Small gears on the outside of a climbing toy carry the drive from a central gear to the gears that work its arms. Design that intermediate gear; 400,000 are needed a year. Levels are measured outward from the seat on the gearbox wall.

- It turns on a split ABS stud, 3.8 mm across, with 4.4 mm barbs. Their sloping backs hold the edge of a 4 mm hole at level 3.8; the nose ends at 5.0.
- The seat is the floor of a recess 12.4 mm across and 0.6 mm deep.
- Both neighbours have 24 teeth, module 0.8, 20°, profile shift −0.3, at 14.4 mm centres. Their teeth lie from 1.3 to 4.3, and from 4.3 outward they carry discs 21 mm across. The arm's gear also has a ring 16.4 mm across on its back, from 0.8 to 1.3.
- It turns at twice their speed, about 38 rpm. Stalled, 7.2 N acts at each mesh.
- A child pushes it on by hand. It runs dry, open to dust and splashes.

Twice the speed means 12 teeth, shifted +0.3 to suit the neighbours. The teeth are 3 mm wide and share 2.7 mm with each neighbour, so a stall gives about 7.2/(2.7 × 0.8 × 0.3) = 11 MPa. Injection-moulded acetal carries that and runs dry on the ABS stud. The two meshes load the stud with up to 14 N, or 14/(3.8 × 3.6) = 1 MPa on the bore.

The 4 mm hole ends in a sharp edge at level 3.7, which leaves the barbs 0.1 mm of play. A 5.2 mm recess beyond it gives them room to open. A 7 mm boss round this recess rises past the teeth to 4.4. It may do so because the neighbours' discs come no nearer to this axis than 3.9 mm.

At the wall side a plain flange, 11.7 mm across and 0.9 mm thick, takes the gate on its rim. The gate keeps to the 0.4 mm of the rim nearest the wall, and its stub is trimmed to 0.2 mm. There the stub runs clear in the recess, where the gap is 0.35 mm less 0.1 mm for the loose fit on the stud, and stays out of the teeth. The rim passes the ring on the arm's gear by 14.4 − 8.2 − 5.85 = 0.35 mm.

CAD program (build123d, mm):

```python
"""Idler. Z points outward; levels count from the toy's middle plane, which puts the seat at 11.9 and the gear's back at 12."""

from functools import cache
from math import acos, cos, degrees, hypot, radians, sin, tan, tau
from build123d import *

def polar(length, angle, start=(0, 0)):
    return start[0] + length * cos(radians(angle)), start[1] + length * sin(radians(angle))


def apart(a, b):
    return hypot(b[0] - a[0], b[1] - a[1])


HOLE = 4
DRAFT, FINE_DRAFT = 1, 0.6
SLOPE = tan(radians(FINE_DRAFT))
STRAIGHT = 2.9  # a blind hole longer than this and its lead-in gets draft, unless draft is turned off
LEAD = 0.3
BARB_ROOM = 5.2
IDLER_IN, IDLER_FLANGE, IDLER_TEETH_OUT, IDLER_OUT, IDLER_CATCH = 12, 12.9, 15.9, 16.3, 15.6
MODULE = 0.8
IDLER_TEETH = 12
SHIFT = 0.3
IDLER_TIP = 11.7
ORIGIN = (0, 0)


def disc(at, d):
    return Face(Wire.make_circle(d / 2)).translate((*at, 0))


def drawn(face, start, end, edge=0, draft=DRAFT):
    """A face extruded from one level to another; it narrows by its draft, and its far edge may be rounded."""
    high = abs(end - start)
    solid = Solid.extrude_taper(face, (0, 0, high), draft) if draft else Solid.extrude(face, (0, 0, high))
    if edge:
        solid = solid.fillet(edge, solid.faces().sort_by(Axis.Z)[-1].outer_wire().edges())
    return (solid if end > start else solid.mirror(Plane.XY)).translate((0, 0, start))


def pad(face, start, end, edge=0, draft=DRAFT, on=Plane.XY):
    add(on * drawn(face, start, end, edge, draft))


def pocket(face, mouth, floor, draft=DRAFT, on=Plane.XY):
    add(on * drawn(face, mouth, floor, 0, draft), mode=Mode.SUBTRACT)


def turned(profile, at=ORIGIN):
    """(radius, level) points revolved about the upright through a place."""
    return Solid.revolve(Face(Wire.make_polygon([(r, 0, z) for r, z in profile])), 360, Axis.Z).translate((*at, 0))


def hole(at, mouth, end, d=HOLE, through=True, draft=True):
    """A hole with a lead-in at each open end; a deep blind one has draft."""
    way, r, deep = (1 if end > mouth else -1), d / 2, abs(end - mouth)
    far = [(r, end - way * LEAD), (r + LEAD / 2, end)] if through else [(r - deep * SLOPE * (draft and deep > STRAIGHT + LEAD), end)]
    add(turned([(0, mouth), (r + LEAD / 2, mouth), (r, mouth + way * LEAD), *far, (0, end)], at), mode=Mode.SUBTRACT)


def snap_hole(at, mouth, end):
    """A hole with a sharp far edge, for barbs to catch on."""
    hole(at, mouth, end, through=False, draft=False)


def gear(module, teeth, shift):
    """Involute teeth of 20 degrees with a moulded gear's backlash; one tooth points along +Y. A pinion's tips are shortened."""
    pressure, pitch_r = radians(20), module * teeth / 2
    base, root, tip = pitch_r * cos(pressure), pitch_r + module * (shift - 1.25), pitch_r + module * (shift + (0.9 if shift > 0 else 1))

    def half(r):
        roll = acos(min(base / r, 1))
        return degrees((tau / 4 + 2 * shift * tan(pressure) - 0.09) / teeth + tan(pressure) - pressure - tan(roll) + roll)

    foot = base if base > root + 0.05 else root
    radii, edges = (foot, foot + 0.45 * (tip - foot), tip), []
    for k in range(teeth):
        mid, step = 90 + 360 * k / teeth, 360 / teeth
        rising, falling = ([polar(r, mid + way * half(r)) for r in radii[::-way]] for way in (-1, 1))
        edges += [Edge.make_three_point_arc(*rising), Edge.make_line(rising[-1], falling[0]), Edge.make_three_point_arc(*falling)]
        gap = [falling[-1], polar(root, mid + half(foot)), polar(root, mid + step - half(foot)), polar(foot, mid + step - half(foot))]
        edges += [Edge.make_line(a, b) for a, b in zip(gap, gap[1:]) if apart(a, b) > 1e-6]
    return Face(Wire(edges))


@cache
def make_idler():
    with BuildPart() as idler:
        pad(disc(ORIGIN, IDLER_TIP), IDLER_IN, IDLER_FLANGE, draft=0)
        pad(gear(MODULE, IDLER_TEETH, SHIFT), IDLER_FLANGE, IDLER_TEETH_OUT, draft=0)
        pad(disc(ORIGIN, 7), IDLER_TEETH_OUT, IDLER_OUT)
        pocket(disc(ORIGIN, BARB_ROOM), IDLER_OUT, IDLER_CATCH)
        snap_hole(ORIGIN, IDLER_IN, IDLER_CATCH)
    return idler.part


result = make_idler()
```
